- This pin ends the base rotation of a robot arm. A striker on the turning part pushes it along a slot until a buffer meets the slot's end.
- Datum: 130 from the turning axis, at the middle of the slot's length, level with the fixed base's top; x towards the turning axis, y along the slot, z up, mm.
- Slot: x −35 to 15, y ±60, floor at z −44.
- A steel cover closes the slot from z −8 to 0, with an opening 18 wide in x and 74 long in y.
- Striker: 18 diameter, z 2 to 18, moving along y. The turning disc's underside is at z 18.
- Buffers: one on each side, 25 diameter, 40 long, M6 studs 6 long, centred at x −3, z −26. Squeezed, they swell to 32.
- Travel: 13 each way free, then 16 of squeeze.
- Load: 13 kN along y.
- Spatter falls nearby. 400 a year.

The striker pushes at about z 9 and the buffer resists at z −26, so 13 kN tips the pin with 455 N m. On a plain 14 mm thick pin that couple would need over 30 kN at each edge. I add a keel 58 mm long across the outer end, caught between the slot's floor and the cover with 0.3 mm of play; about 9 kN at each end then holds it.

The keel is 13 mm wide, which leaves a room 37 mm wide beside it for the swollen buffer. One M6 thread through the 14 mm web takes both studs.

The peg is 16 × 14 mm. At its root the stress is 13,000 × 17.3 / 523 = 430 MPa, so I mill it from 42CrMo4 flat bar and temper it to 34 HRC. Its top stops 2 mm below the disc. At full squeeze it has 1 mm left in the cover's opening.

The part in build123d (millimetres):

```python
"""Stop pin."""

import math
from typing import NamedTuple
from build123d import *

FRONT = (1, 0, 0)
FAR = (0, 1, 0)
NEAR = (0, -1, 0)
UP = (0, 0, 1)
LEAD_IN = 0.5
PITCH = {3: 0.5, 4: 0.7, 5: 0.8, 6: 1, 8: 1.25, 16: 2}
CLEARANCE = {3: 3.4, 4: 4.5, 5: 5.5, 6: 6.6, 8: 9, 16: 17.5}
COUNTERBORE = {3: 6.5, 4: 8, 5: 10, 6: 11, 8: 15, 16: 33}
BASE_H = 130
STOP_PIN = (16, 14)
STOP_PLAY = 0.3
BUFFER_X = -3
BUFFER_ROOM = 36
KEEL_X, KEEL_L, STOP_SLOT_R = (-35, -22), 58, 6.5
STOP_COVER_T = 8
DISC_Z = 148
JOINT_GAP = 2


def at(x, y, z, way=UP, across=None):
    """A frame at a point, with its z along way and its x along across."""
    return Plane((x, y, z), x_dir=across or (FAR if way[0] else FRONT), z_dir=way).location


def oblong(x0, x1, y0, y1, r=0):
    return [(x0, y0, r), (x1, y0, r), (x1, y1, r), (x0, y1, r)]


def turns(corners):
    """Each corner (x, y, radius) of an outline, with the directions in and out."""
    points = [Vector(c[:2]) for c in corners]
    for k, (p, c) in enumerate(zip(points, corners)):
        yield p, (p - points[k - 1]).normalized(), (points[(k + 1) % len(points)] - p).normalized(), sum(c[2:])


def outline(plane, corners):
    """A sketch of straight lines with rounded corners."""
    arcs = []
    for p, a, b, r in turns(corners):
        half = math.radians(a.get_angle(b)) / 2
        arcs.append((p - a * r * math.tan(half), p + (b - a).normalized() * r * (1 / math.cos(half) - 1), p + b * r * math.tan(half)) if r else (p,))
    with BuildSketch(plane) as sketch:
        with BuildLine():
            for before, arc in zip(arcs[-1:] + arcs, arcs):
                if (arc[0] - before[-1]).length > 1e-5:
                    Line(before[-1], arc[0])
                if len(arc) > 1:
                    ThreePointArc(*arc)
        make_face()
    return sketch.sketch


def half_section(frame, profile):
    """The sketch (radius, height, corner radius) and the axis for a revolve about a frame's z."""
    plane = Plane(frame)
    return outline(Plane(plane.origin, x_dir=plane.x_dir, z_dir=-plane.y_dir), profile), Axis(plane.origin, plane.z_dir)


class Cut(NamedTuple):
    """A machined feature at each of spots, from top down to bottom along the spot's z.
    kind: drill, tap, ream, fit, bore (a fit with a lead-in), groove, seat (a plain round), pocket or face (size; d is twice the corner radius).
    cored: the diameter that is open before it is cut."""
    kind: str
    spots: list
    d: float
    top: float
    bottom: float
    size: tuple = ()
    cored: float = 0


class Bolts(NamedTuple):
    """Socket screws: each spot lies on the tapped face, with its z towards the head."""
    spots: list
    d: int
    length: int
    grip: float

    def seen_from(self, frame):
        return self._replace(spots=[frame.inverse() * spot for spot in self.spots])

    def tapped(self, through=0):
        return Cut("tap", self.spots, self.d, 0, -(through or self.length - self.grip) - 2.5 * PITCH[self.d])

    def passing(self, high=0):
        return Cut("drill", self.spots, CLEARANCE[self.d], high or self.grip, -LEAD_IN)

    def sunk(self, deep):
        return Cut("seat", self.spots, COUNTERBORE[self.d], self.grip + deep, self.grip)

    def seats(self):
        return [spot * Pos(0, 0, self.grip) for spot in self.spots]

    def on_washer(self, washer):
        return self._replace(grip=self.grip + washer[2])


def machine(cuts):
    """Takes holes, seats, pockets and faces out of the part that is being built."""
    for cut in cuts:
        r = cut.d / 2
        with BuildPart(mode=Mode.PRIVATE) as tool:
            if cut.size:
                x, y = cut.size[0] / 2, cut.size[1] / 2
                extrude(outline(Plane.XY.offset(cut.bottom), oblong(-x, x, -y, y, r)), cut.top - cut.bottom)
            elif cut.kind == "tap":
                core, floor = r - PITCH[cut.d] / 2, cut.bottom - 2 * PITCH[cut.d]
                revolve(*half_section(ORIGIN, [(0, floor), (core, floor), (core, cut.bottom), (r, cut.bottom), (r, cut.top), (0, cut.top)]))
            elif cut.kind == "bore":
                revolve(*half_section(ORIGIN, [(0, cut.bottom), (r, cut.bottom), (r, cut.top - LEAD_IN), (r + LEAD_IN, cut.top), (0, cut.top)]))
            else:
                revolve(*half_section(ORIGIN, oblong(cut.cored / 2 * (cut.kind == "groove"), r, cut.bottom, cut.top)))
        add([spot * tool.part for spot in cut.spots], mode=Mode.SUBTRACT)


ORIGIN = Location()
STOP_SLOT_X = (KEEL_X[0], BUFFER_X + BUFFER_ROOM / 2)
STOP_SLOT_DEPTH = STOP_COVER_T + BUFFER_ROOM
BUFFER_STUDS = Bolts([at(BUFFER_X, way[1] * STOP_PIN[1] / 2, BUFFER_ROOM / 2 - STOP_SLOT_DEPTH, way) for way in (NEAR, FAR)], 6, 6, 0)
BUFFER_THREAD = BUFFER_STUDS._replace(spots=BUFFER_STUDS.spots[:1]).tapped(STOP_PIN[1])
STOP_PIN_PLAN = oblong(-STOP_PIN[0] / 2, STOP_PIN[0] / 2, -STOP_PIN[1] / 2, STOP_PIN[1] / 2, 2)
STOP_FOOT_SIDE = [(KEEL_X[0], -KEEL_L / 2, 5), (KEEL_X[1], -KEEL_L / 2, 2), (KEEL_X[1], -STOP_PIN[1] / 2, STOP_SLOT_R - 0.1), (STOP_SLOT_X[1], -STOP_PIN[1] / 2, 2)]
STOP_FOOT_PLAN = STOP_FOOT_SIDE + [(x, -y, r) for x, y, r in reversed(STOP_FOOT_SIDE)]
STOP_PIN_TOP, STOP_FOOT_TOP = DISC_Z - BASE_H - JOINT_GAP, -STOP_COVER_T - STOP_PLAY

with BuildPart() as pin:
    extrude(outline(Plane.XY.offset(-STOP_SLOT_DEPTH), STOP_FOOT_PLAN), STOP_FOOT_TOP + STOP_SLOT_DEPTH)
    extrude(outline(Plane.XY.offset(STOP_FOOT_TOP), STOP_PIN_PLAN), STOP_PIN_TOP - STOP_FOOT_TOP)
    levels = pin.edges().group_by(Axis.Z)
    chamfer(levels[0] + levels[-1], LEAD_IN)
    machine([BUFFER_THREAD])

result = pin.part
```
